- Fixes a spray nozzle under a drone's boom and leads the liquid to it.
- Datum: the boom's axis; y across, z up.
- Boom: 18 mm tube with a thin laminate wall that must not be drilled here.
- Hose: comes from above, on a connector with an M5 thread, 7 mm long, and an 8 mm sealing face.
- Nozzle: hangs on the line y = 0. It has an 8 mm plug-in stem, 6.5 mm long, with an O-ring, and a 3 mm flange with 3.4 mm holes at y = ±13.5.
- The nozzle's fan must stay in line with the boom.
- Pressure up to 6 bar; crop chemicals in water.
- Light, and removable along the boom. 1,600 a year.

The liquid has to pass the boom without entering it, so the clamp's body is also the pipe. Acetal suits this: it machines cleanly, takes threads and needs no coating against water.

The block is 39 x 41 x 20 mm with an 18 mm bore and a 4 mm slit on one side. From the top a passage runs down beside the boom at y = -12.5, then across at z = -13.5 to the nozzle's bore. The cross hole is drilled from outside; its M3 thread takes a blanking screw, 6 mm long, set in thread sealant, since the bare thread would weep at 6 bar. At least about 1.7 mm of wall stays between passage and boom.

The 8 mm stem bore is 10.5 mm deep, with a countersunk mouth that spares the O-ring.

One M3 screw at y = 13.5 does three jobs. It closes the slit, holds the nozzle's flange and sets the fan's direction. A groove across the top gives the screw head and the connector a flat seat.

The part in build123d (millimetres):

```python
"""Nozzle clamp. A slit clamp; the liquid passes down beside the boom and across to the nozzle under it. The clamp's screw also clocks and holds the nozzle."""

from build123d import *

UP = (Align.CENTER, Align.CENTER, Align.MIN)
DOWN = (Align.CENTER, Align.CENTER, Align.MAX)
CLEAR = {3: 3.4, 4: 4.5}
SLIT = 4
BOOM_D = 18
CLAMP_LONG, CLAMP_Y, CLAMP_Z, FEED_Y, CLAMP_SCREW_Y = 20, (-21, 18), (-22, 19), -12.5, 13.5
CROSS_Z = -13.5
STEM_D = 8
BLANK_LONG = 6
CONNECTOR_THREAD = 7
CLAMP_GROOVE_Z = 13


def lead_in(plane, d, size=0.5):
    """The chamfer at the mouth of a bore that runs against the plane's normal."""
    with BuildPart() as cone:
        with Locations(plane.location):
            Cone(d / 2 - size, d / 2 + size, 2 * size, align=DOWN)
    return cone.part


STEM_BORE = CROSS_Z + 2 - CLAMP_Z[0]

# passage and slit
mouths = [lead_in(Plane((s * CLAMP_LONG / 2, 0, 0), z_dir=(s, 0, 0)), BOOM_D) for s in (-1, 1)]
with BuildPart() as clamp:
    with BuildSketch(Plane.YZ):
        with Locations((CLAMP_Y[0], CLAMP_Z[0])):
            RectangleRounded(CLAMP_Y[1] - CLAMP_Y[0], CLAMP_Z[1] - CLAMP_Z[0], 2, align=(Align.MIN, Align.MIN))
        Circle(BOOM_D / 2, mode=Mode.SUBTRACT)
        Rectangle(CLAMP_Y[1], SLIT, align=(Align.MIN, Align.CENTER), mode=Mode.SUBTRACT)
    extrude(amount=CLAMP_LONG / 2, both=True)
    add(mouths, mode=Mode.SUBTRACT)
    with Locations((0, 0, CLAMP_GROOVE_Z)):
        Box(9, 60, 10, align=UP, mode=Mode.SUBTRACT)
    with Locations((0, FEED_Y, CLAMP_GROOVE_Z)):
        Hole(2.5, CONNECTOR_THREAD + 1.5)
        Hole(2.1, CONNECTOR_THREAD + 3.5)
        Hole(1.25, CLAMP_GROOVE_Z - CROSS_Z)
    with Locations(Location((0, 0, CLAMP_Z[0]), (180, 0, 0))):
        CounterSinkHole(STEM_D / 2, STEM_D / 2 + 0.5, STEM_BORE, 90)
    with Locations(Location((0, CLAMP_Y[0], CROSS_Z), (90, 0, 0))):
        Hole(1.5, BLANK_LONG + 1)
        Hole(1.25, -CLAMP_Y[0])
    with Locations((0, CLAMP_SCREW_Y, 0)):
        Hole(CLEAR[3] / 2)

result = clamp.part
```
